We need a hand knob that holds the tube rotor down on its spindle in a benchtop vacuum centrifuge. Staff take it off to lift the rotor out for washing, without tools.

Take the top face of the rotor hub as datum. The hub is aluminium, flat out to 46 mm radius, with a 10 mm bore. A stainless M6 x 1 stud on the axis stands 10 mm above that face, and its thread starts 1 mm below it. A cross pin carries the drive torque, so the knob only clamps. Assume 0.5 N m from the fingers.

The lid glass comes down to 48.8 mm above the face. Open tube caps reach in to 40 mm radius, and fingers must fit between them and the knob. It turns at 1,650 rpm in water and ethanol vapour, in a chamber heated to 70 °C. We build 300 a year, one knob in each.

The knob has to clamp by hand, run true and live in solvent vapour. It is turned from 22 mm brass bar. Brass resists water and ethanol and does not seize on a stainless stud that is undone at every wash. A round shape adds no imbalance at 1,650 rpm.

The M6 thread is 13 mm deep and the stud reaches in 10 mm, so the knob seats on the hub before the stud can bottom. The drill runs 2 mm further to give the tap room.

A 14 mm neck, 6 mm high, bears on the hub. Its narrow ring keeps friction close to the axis, so more of the hand's torque becomes clamping force. With a friction of 0.15 at the ring's mean radius of 6 mm, the torque factor is 0.25, above the 0.2 of a plain M6 nut, and the force is about 0.5 / (0.25 × 0.006) = 330 N. On the 75 mm² between the 10 mm bore and the neck's edge that is 4.4 MPa, which is light for aluminium.

The head is 22 mm across and 14 mm high. It leaves 29 mm to the nearest caps for fingers, and the 20 mm total height stays almost 29 mm below the glass.

A smooth rim would be too slippery for wet fingers or gloves. At a friction of 0.3, 0.5 N m would take a pinch of 0.5 / (0.3 × 0.022) = 76 N, about all that many hands can give. So the rim has a straight knurl of 1 mm pitch, which is even all round and adds no imbalance. Its 69 V-grooves are cut 0.42 mm deep, not rolled, so the head stays 22 mm across. Skin or glove pressed into them bears on flanks of 45°, where the same friction holds like (1 + 0.3) / (1 - 0.3) = 1.86. If I take only a quarter of the pinch to land there, the rim grips like 0.25 × 1.86 + 0.75 × 0.3 = 0.69, and a pinch of 0.5 / (0.69 × 0.022) = 33 N is enough.

The model, in build123d:

```python
"""Rotor knob."""

from build123d import *

KNOB_D = 22
KNOB_H = 20
KNURL_COUNT = 69  # a pitch of 1 round the rim
KNURL_W = 0.6  # a square on its corner, which cuts V-grooves 0.42 deep
PITCH = {3: 0.5, 4: 0.7, 5: 0.8, 6: 1, 8: 1.25}
M6_DEEP = 13
CUT, FLIP = Mode.SUBTRACT, Rot(180, 0, 0)


def rod(d, z0, z1, mode=Mode.ADD):
    with Locations((0, 0, (z0 + z1) / 2)):
        Cylinder(d / 2, z1 - z0, mode=mode)


def holes(places, d, depth):
    with Locations(*places):
        rod(d, -depth, 0, CUT)


def tapped(places, d, depth):
    """Blind thread, with its tap drill two pitches deeper."""
    holes(places, d, depth)
    holes(places, d - PITCH[d], depth + 2 * PITCH[d])


def turned(*profile):
    """Body of revolution from (r, z) corners; a third number rounds the corner."""
    with BuildPart() as body:
        with BuildSketch(Plane.XZ) as half:
            Polygon(*[p[:2] for p in profile], align=None)
            for r, z, radius in (p for p in profile if len(p) == 3):
                fillet(half.vertices().sort_by_distance((r, z, 0))[0], radius)
        revolve(axis=Axis.Z)
    return body.part


KNOB_NECK, KNOB_EDGE = [(7, 0), (7, 6), (KNOB_D / 2 - 0.5, 6), (KNOB_D / 2, 6.5)], [(KNOB_D / 2 - 0.5, KNOB_H), (KNOB_D / 2, KNOB_H - 0.5)]

with BuildPart() as knob:
    add(turned((0, 0), *KNOB_NECK, *KNOB_EDGE[::-1], (0, KNOB_H)))
    tapped([FLIP], 6, M6_DEEP)
    with BuildSketch():  # straight knurl; it passes outside the neck
        with PolarLocations(KNOB_D / 2, KNURL_COUNT):
            Rectangle(KNURL_W, KNURL_W, rotation=45)
    extrude(amount=KNOB_H, mode=CUT)

result = knob.part
```
